When a model crawler drops off a ledge sideways, something must meet the rock before its electronics shelf does. This guard runs along the left side and looks like a truck's side step.

Given, in mm (x behind the front axle, y left of the middle, z above ground):

- Shelf: top at z = 78, outer edge at y = 85, 2 thick, with 3.2 holes at (116, 76) and (197, 76) for M3 screws from below.
- Front tyre: steered and raised, it needs the room up to x = 70.
- Rear tyre: its front edge is at x = 258.
- Load: the whole truck, 36 N, on any point of the guard.
- It has to slide on wet rock, not catch.

Volume: 5,000 a year.

The guard needs a long smooth edge, two feet and little weight. PA6-GF30 slides on rock, doesn't rust and can be moulded as a hollow beam.

An upright wall, up to z = 93, runs from x = 72 to about 233. A groove from below leaves it as a thin-walled channel, which is stiff for its weight and free of thick spots that would sink. The tips beyond the groove stay solid: at about 4 mm they are about twice as thick as the channel's walls and may show sink marks. Outside it lies the step, 2.5 mm thick and reaching y = 104, with slanted bars 0.5 mm high as tread. Three gussets tie step and wall together. They are hollowed from below only in part: their outer feet are solid, up to 4.7 mm thick, and may show sink marks too.

The underside of both ends slopes at 30° over the full width, with the step turned up along it: from z = 78 at x = 93 to z = 90 at x = 72 in front, and from z = 78 at x = 212 to z = 90 at x = 233 behind. If only the wall's tip leaned, the step beside it would end square, 13 mm wide, and catch on a rock. Above the slopes each end is blunt for its last 3 mm of height. The front end clears the steered tyre by 2 mm.

The turned-up step is 2.2 mm thick. The truck's 36 N on its free corner, borne by a strip as wide as it is long, bend it with 6 × 36 / 2.2² = 45 MPa; damp PA6-GF30 bears about 100. At the very ends the two outer gussets would hang below the slopes, so they stand where the step is flat, at x = 94 to 101 and 204 to 211.

Two hollow arms reach inward over the shelf. Each has a boss for a screw from below, so the shelf's 2 mm floor is clamped and nothing has to be reached from above.

CAD program (CadQuery, mm):

```python
"""Slider left. x and z are the brief's; y points to the truck's right here, so the guard stands at negative y."""

import cadquery as cq

DRAFT, WALL = 0.6, 2
CORNER_R = WALL / 2
PILOT = 2.5
BOSS_D = 6.5
FLOOR_TOP = 78
SLIDER_ARMS, SLIDER_SCREW_Y, SLIDER_TOP = (116, 197), 76, 93


def rounded_block(u0, u1, v0, v1, r, start, end, draft):
    """A block with round corners, from start up to end; it narrows by draft."""
    sketch = cq.Sketch().rect(u1 - u0, v1 - v0).vertices().fillet(r).reset()
    return (
        cq.Workplane("XY", origin=((u0 + u1) / 2, (v0 + v1) / 2, start))
        .placeSketch(sketch)
        .extrude(end - start, taper=draft)
    )


SLIDER_SLOPES = [((93, FLOOR_TOP), (72, 90)), ((212, FLOOR_TOP), (233, 90))]  # its underside rises to both ends, to slide over rock


def make_slider_right():
    step = FLOOR_TOP + 2.5
    section = [(86, FLOOR_TOP), (86.3, SLIDER_TOP), (91, SLIDER_TOP), (93, 87), (93.2, 86), (95, step), (103.5, step), (104, FLOOR_TOP)]
    slider = (
        cq.Workplane("YZ", origin=(70, 0, 0))
        .polyline(section)
        .close()
        .extrude(165)
        .edges("|X and >Z")
        .fillet(1)
        .edges(cq.selectors.NearestToPointSelector((152.5, 95, step)))
        .fillet(CORNER_R)
    )

    for (x, low), (end, high) in SLIDER_SLOPES:  # the step turns up along them, a little too long and deep until it is trimmed
        rise = cq.Vector(end - x, 0, high - low)
        start = cq.Vector(x, 0, 0) - rise * 0.1
        lip = [(90, low - 1), (90, step), (103.5, step), (104.2, low - 1)]
        wire = cq.Wire.makePolygon([start + cq.Vector(0, y, z) for y, z in lip], close=True)
        slider = slider.union(cq.Workplane(obj=cq.Solid.extrudeLinear(wire, [], rise * 1.2)))

    (front, front_tip), (rear, rear_tip) = SLIDER_SLOPES
    slider = slider.intersect(
        cq.Workplane("XZ")
        .polyline([front_tip, front, rear, rear_tip, (232.9, SLIDER_TOP), (72.1, SLIDER_TOP)])
        .close()
        .extrude(500, both=True)
    )

    slider = slider.union(
        cq.Workplane("XY", origin=(0, 0, SLIDER_TOP - 5))
        .pushPoints([(x + side * 3.05, 82.25) for x in SLIDER_ARMS for side in (-1, 1)])
        .rect(1.5, 20.5)
        .extrude(5.6, taper=1)
    )
    slider = slider.cut(
        rounded_block(75, 230, 88, 91.5, 1.65, FLOOR_TOP, SLIDER_TOP - 2.5, 3).faces(">Z").edges().fillet(0.9)
    )

    for x in (94, 180, 204):  # where the step is flat
        slider = slider.union(
            cq.Workplane("YZ", origin=(x, 0, 0))
            .polyline([(93, step), (103, step), (95.5, 86.5), (93, 86.5)])
            .close()
            .extrude(7)
        )
        slider = slider.cut(
            rounded_block(x + 2, x + 5, 89.5, 97, 1.2, FLOOR_TOP, 82.5, 2).faces(">Z").edges().fillet(CORNER_R)
        )

    for x in SLIDER_ARMS:
        slider = slider.union(rounded_block(x - 4.2, x + 4.2, 57, 87.5, 1.5, FLOOR_TOP, SLIDER_TOP - 2.5, 1))
        slider = slider.cut(
            cq.Workplane("XY", origin=(x, (61.5 + 83) / 2, SLIDER_TOP - 2.5))
            .slot2D(83 - 61.5 + 4.4, 4.4, 90)
            .extrude(FLOOR_TOP + 2.5 - (SLIDER_TOP - 2.5), taper=1)
            .faces("<Z")
            .edges()
            .fillet(CORNER_R)
        )
        screw = cq.Workplane("XY", origin=(x, SLIDER_SCREW_Y, FLOOR_TOP))
        slider = slider.union(screw.circle(BOSS_D / 2).extrude(8, taper=DRAFT))
        slider = slider.cut(screw.circle(PILOT / 2).extrude(8))

    tread = (
        cq.Sketch()
        .push([(x, 100) for x in [*range(104, 179, 3), *range(190, 202, 3)]])
        .rect(1.4, 3.4, angle=25)
        .reset()
    )
    return slider.union(cq.Workplane("XY", origin=(0, 0, step)).placeSketch(tread).extrude(0.5))


part = make_slider_right()

result = part.mirror("XZ")
```
